Cables and air hoses run along the axis of a robot's forearm drive, through a gear and a reducer that spin in grease at up to 3,330 rpm, and something fixed must keep the two apart. Distances are from the motor's mounting plane. An aluminium case offers a 30 mm H7 bore from 0 to 16 mm. The gear, with a 36 mm bore, starts at 22 mm; the reducer's bore is 32 mm. At 65 to 72 mm a 30 × 42 × 7 lip seal turns with the forearm, at up to 67 rpm. Inside pass two 4 mm hoses, two 3 mm cables and a dozen thin wires, which twist by 270° either way. 900 pieces a year.

The seal wants a smooth, hard-wearing land and the reducer leaves little room, so this is a thin steel tube, turned from C45 tube and blackened. At 30 mm outside it clears the reducer's bore by 1 mm. A 3 mm wall leaves a 24 mm bore, in which the wires and hoses lie loose enough to twist.

The rear 16 mm is 0.06 mm oversize and presses into the case. A 34 mm collar stops it there; it ends at 19 mm, 3 mm short of the gear. The land is held to h9 and Ra 0.4 µm. The tube runs on to 75 mm, 3 mm past the seal, and its last 4.5 mm taper by 1.35 mm a side, so that the lip slides on without folding. That makes the tip 27.3 mm, as DIN 3760 asks on a 30 mm shaft; 1.05 mm a side would leave it at 27.9 mm. Both mouths of the bore are rounded to 1.5 mm, because the cables rub there with every turn. A rounding of 1.8 mm wouldn't fit, as the taper leaves 1.65 mm of wall at the tip.

The model, in CadQuery:

```python
"""J4 cable tube."""

import cadquery as cq

LEAD_IN = 0.5
PRESS = 0.06
J4_TUBE = (30, 24, 0, 16, 72)
TUBE_COLLAR = (4, 3)
TUBE_NOSE, SEAL_LEAD, MOUTH_R = 3, (0.045, 4.5), 1.5  # past the seal; DIN 3760 lead-in for the seal's lip, in diameters a side, and its length; rounding where the harness leaves


def tube_profile(size):
    """The outside of a cable tube: pressed end, collar, the land that the lip seal runs on, and its lead-in."""
    d, _, start, collar, end = size
    r, tight, wide, side = d / 2, (d + PRESS) / 2, (d + TUBE_COLLAR[0]) / 2, SEAL_LEAD[0] * d
    return [(tight - LEAD_IN, start), (tight, start + 1), (tight, collar), (wide, collar), (wide, collar + TUBE_COLLAR[1]), (r, collar + TUBE_COLLAR[1]),
            (r, end + TUBE_NOSE - SEAL_LEAD[1]), (r - side, end + TUBE_NOSE)]


size = J4_TUBE
outside = tube_profile(size)

_, bore, start, _, end = size
tube = (
    cq.Workplane("XZ")
    .polyline([(bore / 2, start), *outside, (bore / 2, end + TUBE_NOSE)])
    .close()
    .revolve(360, (0, 0), (0, 1))
    .edges(cq.selectors.RadiusNthSelector(0))
    .fillet(MOUTH_R)
)

result = tube
```
